A heavy mixer lid turns on a level hinge, balanced by a counterweight on a rod. The tube that turns on the hinge pin ties lid and counterweight together. Positions are along the axis, from the middle:

- Two lid arms, 12 thick with 60 mm bores, sit on it at 58 to 70 on each side.
- The counterweight's rod, 36 diameter, stands square to the axis at 0. It brings about 330 N m.
- A plain bush goes into each end: 38 outside, 35 long, with a 3 mm flange. They run on a 30 mm pin.
- The hinge stands' inner faces are at ±88.3.
- Brake jaws with 60 mm seats rub on the tube at 28 to 52 on one side, with 4300 N each.
- It is washed daily and stands beside the open bowl. 12 a year.

Arms and brake fix the outside at 60 mm, and the bushes fix the bore at 38. Hollow bar in 304 suits both and needs no coating for the brake to wear off.

The length is 170: with a 3 mm flange at each end that makes 176, which leaves 0.3 mm of play to each stand. The bore is cut right through in one chucking, 0.3 mm under size. The welds of the rod and the two arms then pull it a little, so it is line-reamed to 38 after the last of them, and both bushes line up. A 1 mm chamfer at each end leads them in.

The rod could be butted against the round outside, but then only its weld would place it. I mill a seat 36.2 across and 7 deep, which holds the rod square while it is welded. It leaves 4 mm over the bore.

Each side of the tube passes half of the 330 N m to its arm: 165 N m, or 5 N/mm² in torsion. Between the jaws, 4300 N flatten a ring with this 11 mm wall by only about 0.02 mm.

The part in build123d (millimetres):

```python
"""Hinge tube."""

from math import cos, radians, sin
from build123d import *

HINGE_TUBE_D = 60
HINGE_TUBE_L = 170
HINGE_BUSH_D = 38
ROD_D = 36
ROD_SEAT = 7
DOWN = (Align.CENTER, Align.CENTER, Align.MAX)


def on(point, normal, across=None):
    """A place whose z is the normal."""
    return Plane(origin=point, x_dir=across, z_dir=normal).location


def polar(r, angle):
    return r * cos(radians(angle)), r * sin(radians(angle))


def radial(r, angle, z):
    """A place on a round wall: z outward, y up."""
    return on((*polar(r, angle), z), (*polar(1, angle), 0), (*polar(1, angle + 90), 0))


def ring(outer, inner, z=0):
    with BuildSketch(Plane.XY.offset(z)) as sketch:
        Circle(outer / 2)
        Circle(inner / 2, mode=Mode.SUBTRACT)
    return sketch.sketch


def drill(places, d, depth):
    """Holes that run into the piece against each place's z."""
    with Locations(*places):
        Cylinder(d / 2, depth, align=DOWN, mode=Mode.SUBTRACT)


with BuildPart() as tube:
    extrude(ring(HINGE_TUBE_D, HINGE_BUSH_D), HINGE_TUBE_L / 2, both=True)
    chamfer(tube.edges().filter_by(GeomType.CIRCLE).group_by(SortBy.RADIUS)[0], 1)
    drill([radial(HINGE_TUBE_D / 2, 0, 0)], ROD_D + 0.2, ROD_SEAT)  # seat of the weight's rod

result = tube.part
```
